On each side of a robot's forearm a belt drive lies open in the cheek. This part closes it against dust and splashes (IP54). Datum: the wrist's pivot, on the cheek's flat face, x toward the elbow.

- Cheek outline: 55 mm radius round the pivot, running to x = 242 mm; the belt's channel is 82 mm wide. In the cheek without the gauge hole, a round recess of 97 mm at the pivot also opens through the face, and leaves a rim of 6.5 mm round the nose.
- M4 threads at x = 52, 122 and 192 mm, y = ±48.5 mm. None is possible round the nose.
- Pulleys and belt rise 19.2 mm above the face.
- Gasket: closed-cell foam, 2 mm thick, with 8 mm holes at the screws, to be squeezed by about a third everywhere.
- A 4 mm gauge hole in one cheek, 47.5 mm from the pivot at 155°, must be sealed too.
- One design for both sides; 600 a year.

The shape is a shallow, rounded lid, and 600 a year suit a sand casting in A356 that is milled and drilled afterwards. The outline is symmetrical about its long axis, so the same casting fits either cheek. Round the nose its rim lies 49.2 to 54.5 mm from the pivot, and so finds metal on both.

It is 24 mm high with a 4 mm roof. On its fitted gasket that leaves 2 mm over the pulleys. The sides lean 4° so the pattern draws. The bosses and the pad inside would hold it fast if they stood straight over the casting's 23 mm of depth, so they lean 2° and grow by 0.8 mm a side toward the roof.

With no screw at the nose, the cover must not tilt or be pulled down unevenly. Under each screw stands a land 7.5 mm across and 1.3 mm high, which passes through the gasket and meets the cheek. The foam is then squeezed from 2 to 1.3 mm, or 35%, however hard the screws are tightened.

The heads sit in open recesses on a 7 mm flange, with bosses round them inside. One more pad inside presses the foam onto the gauge hole.

The part in CadQuery (millimetres):

```python
"""Side cover. The origin is on the wrist's pivot; z = 0 is the cover's sealing face, 1.3 above the cheek's face, and z points away from the cheek."""

import math
import cadquery as cq

STOCK = 3  # on machined faces of castings
GASKET_GAP = {"belt": 0.8, "panel": 1.6, "foam": 1.3}
LAND_D = 7.5
LAND_H = GASKET_GAP["foam"]
CLEAR = {3: 3.4, 4: 4.5, 5: 5.5, 6: 6.6, 8: 9, 10: 11, 12: 13.5, 16: 18}


def polar(r, angle):
    return r * math.cos(math.radians(angle)), r * math.sin(math.radians(angle))


COVER_FLANGE, COVER_WALL, NOTCH_W = 7, 4, 9.4  # cast covers
NOTCH_L = 14  # between the centres of a notch's ends
COVER_DRAFT = 4
BOSS_DRAFT = 2  # on the bosses inside them

FORK_R = 55
FORK_L, FORK_CORNER_R = 200, 42
SIDE_COVER_H = 24
SIDE_COVER_SCREWS = [(x, side * 48.5) for x in (52, 122, 192) for side in (-1, 1)]
SIDE_COVER_NOTCHES = [(x, y + math.copysign(NOTCH_L / 2, y)) for x, y in SIDE_COVER_SCREWS]  # their middles; they are open toward the cover's sides
J5_ZERO_TURN = 155


def fork_outline(z, by):
    """The fork's outline at that height, grown by so much."""
    r, corner = FORK_R + by, FORK_CORNER_R + by
    end, flat = FORK_L + corner, r - corner
    return (
        cq.Workplane("XY", origin=(0, 0, z))
        .moveTo(0, -r)
        .lineTo(FORK_L, -r)
        .tangentArcPoint((end, -flat), relative=False)
        .lineTo(end, flat)
        .tangentArcPoint((FORK_L, r), relative=False)
        .lineTo(0, r)
        .threePointArc((-r, 0), (0, -r))
        .close()
    )


# A shallow lid
outside = (
    fork_outline(-STOCK, -0.5 + 0.2)
    .extrude(SIDE_COVER_H + STOCK, taper=COVER_DRAFT)
    .faces(">Z").edges().fillet(8)
)

# Its hollow, which leaves a boss round each screw's recess
room = (
    fork_outline(-STOCK - 1, -0.5 - COVER_WALL - 1)
    .extrude(SIDE_COVER_H - COVER_WALL + STOCK + 1, taper=COVER_DRAFT)
    .faces(">Z").edges().fillet(4)
)
wider = (SIDE_COVER_H + STOCK) * math.tan(math.radians(BOSS_DRAFT))  # they have their size at the casting's sole, and grow toward the roof so that the pattern draws
roof = cq.Plane(origin=(0, 0, SIDE_COVER_H), xDir=(1, 0, 0), normal=(0, 0, -1))  # its y is turned over
boss_w = NOTCH_W + 2 * (COVER_WALL + wider)
bosses = (
    cq.Workplane(roof)
    .pushPoints([(x, -y) for x, y in SIDE_COVER_NOTCHES])
    .slot2D(NOTCH_L + boss_w, boss_w, 90)
    .extrude(SIDE_COVER_H + 10, taper=BOSS_DRAFT)
)

# Inside the side cover, the gauge pad presses the gasket onto the gauge pin's hole
pad_x, pad_y = polar(47.5 + NOTCH_L / 2, J5_ZERO_TURN)
pad_w = NOTCH_W + 2 * (1 + wider)
gauge_pad = (
    cq.Workplane(roof)
    .pushPoints([(pad_x, -pad_y)])
    .slot2D(NOTCH_L + pad_w, pad_w, -J5_ZERO_TURN)
    .extrude(SIDE_COVER_H + 10, taper=BOSS_DRAFT)
)
room = room.cut(bosses).cut(gauge_pad)

# The machined sole
sole = cq.Workplane("XY", origin=(70, 0, -STOCK - 1)).box(380, 180, STOCK + 1, centered=(True, True, False))

# What a cover stands on under its screws
lands = cq.Workplane("XY").pushPoints(SIDE_COVER_SCREWS).circle(LAND_D / 2).extrude(-LAND_H)

# The screws' recesses and holes
flange = cq.Workplane("XY", origin=(0, 0, COVER_FLANGE))
notches = (
    flange.pushPoints(SIDE_COVER_NOTCHES)
    .slot2D(NOTCH_L + NOTCH_W, NOTCH_W, 90)
    .extrude(SIDE_COVER_H - COVER_FLANGE + 1)
)
holes = (
    cq.Workplane("XY", origin=(0, 0, COVER_FLANGE))
    .pushPoints(SIDE_COVER_SCREWS)
    .circle(CLEAR[4] / 2)
    .extrude(-COVER_FLANGE - LAND_H)
)

result = outside.cut(room).cut(sole).union(lands).cut(notches).cut(holes)
```
